A steam trap's bucket hangs from a thin stem. This part is fixed to the bucket's roof and takes the stem's pin.

Zero is the roof's upper side.

- Roof: 1.5 mm sheet with a 12.2 mm hole; an M12 lock nut, 12 mm high, goes underneath.
- Stem: 5.9 mm across, end at 4 mm, with a 2.8 mm cross hole at 8.5 mm.
- Pin: 2.5 mm, headed, secured by a split pin 24 mm from the head.
- The bucket may tilt 3.6° before it meets the chamber wall. The joint must allow this without bending the stem.
- A fixed plate comes within 15 mm of the roof when the bucket is up.
- Load: 430 N at each discharge, a million a year.
- Wet steam and water, 185 °C.
- Yearly need: 1,000.

Tilt comes first. The stem enters a 7 mm bore with 0.55 mm of room all round. Over the 4.5 mm from the pin to the bore's mouth that allows about 7° of swing about the pin. The other way, in the plane of the pin, the bucket rocks only by the pin's 0.3 mm of play in its holes: 2.9° over the stem's 5.9 mm and 0.8° over the head's 22 mm, together 3.7°. So the bucket touches the wall before the stem is bent, but the second way with only 0.1° to spare: the 2.8 mm holes must not be made tighter. The bore is 10 mm deep and ends 1 mm below the stem.

The head is 22 mm hexagon, 13 mm high, which clears the plate by 2 mm. The 2.8 mm pin hole runs through two flats, so the pin's head has a flat to bear on and the split pin sits 2 mm beyond the other.

Below, an M12 stud 18 mm long takes the nut. Its first 1.2 mm are plain and centre it in the roof. The thread relief is 9.2 mm across, so 430 N gives 6.5 MPa.

It is turned and drilled from 303 stainless hexagon bar.

CAD program (CadQuery, mm):

```python
"""Eye bolt."""

import math
import cadquery as cq

M12 = (12, 1.75)
RELIEF = 3  # length of a thread relief
EYE_AF, EYE_H, EYE_FLOOR, EYE_STUD, EYE_LAND = 22, 13, 3, 18, 1.2
EYE_BORE = 7
EYE_PIN_HOLE = 2.8
EYE_PIN_Z = 8.5


def turned(*points):
    """A half section (r, z), revolved about z."""
    return cq.Workplane("XZ").polyline(points).close().revolve(360, (0, 0, 0), (0, 1, 0))


def hex_chamfer(af):
    """Inner radius, outer radius and depth of the 20 degree chamfer on a hexagon's end."""
    inner, outer = af / 2 - 0.5, 0.6 * af
    return inner, outer, (outer - inner) * math.tan(math.radians(20))


def thread_root(thread):
    """Diameter of a male thread's relief."""
    return thread[0] - 1.6 * thread[1]


def hexagon(af, height):
    """A hexagon on z = 0, chamfered at both ends."""
    inner, outer, drop = hex_chamfer(af)
    blank = turned((0, 0), (inner, 0), (outer, drop), (outer, height - drop), (inner, height), (0, height))
    return (
        cq.Workplane("XY")
        .polygon(6, af / math.cos(math.radians(30)))
        .extrude(height)
        .intersect(blank)
    )


def stud(thread, length, land):
    """A threaded end hanging from z = 0: a centring land, the relief, and a chamfered tip."""
    r, root = thread[0] / 2, thread_root(thread) / 2
    return turned(
        (0, 0),
        (r, 0),
        (r, -land),
        (root, -land),
        (root, -land - RELIEF),
        (r, -land - RELIEF),
        (r, -length + r - root),
        (root, -length),
        (0, -length),
    )


pin_hole = (
    cq.Workplane("XZ", origin=(0, 0, EYE_PIN_Z))
    .circle(EYE_PIN_HOLE / 2)
    .extrude(EYE_AF, both=True)
)

result = (
    hexagon(EYE_AF, EYE_H)
    .union(stud(M12, EYE_STUD, EYE_LAND))
    .faces(">Z")
    .workplane(origin=(0, 0, EYE_H))
    .hole(EYE_BORE, EYE_H - EYE_FLOOR)
    .cut(pin_hole)
)
```
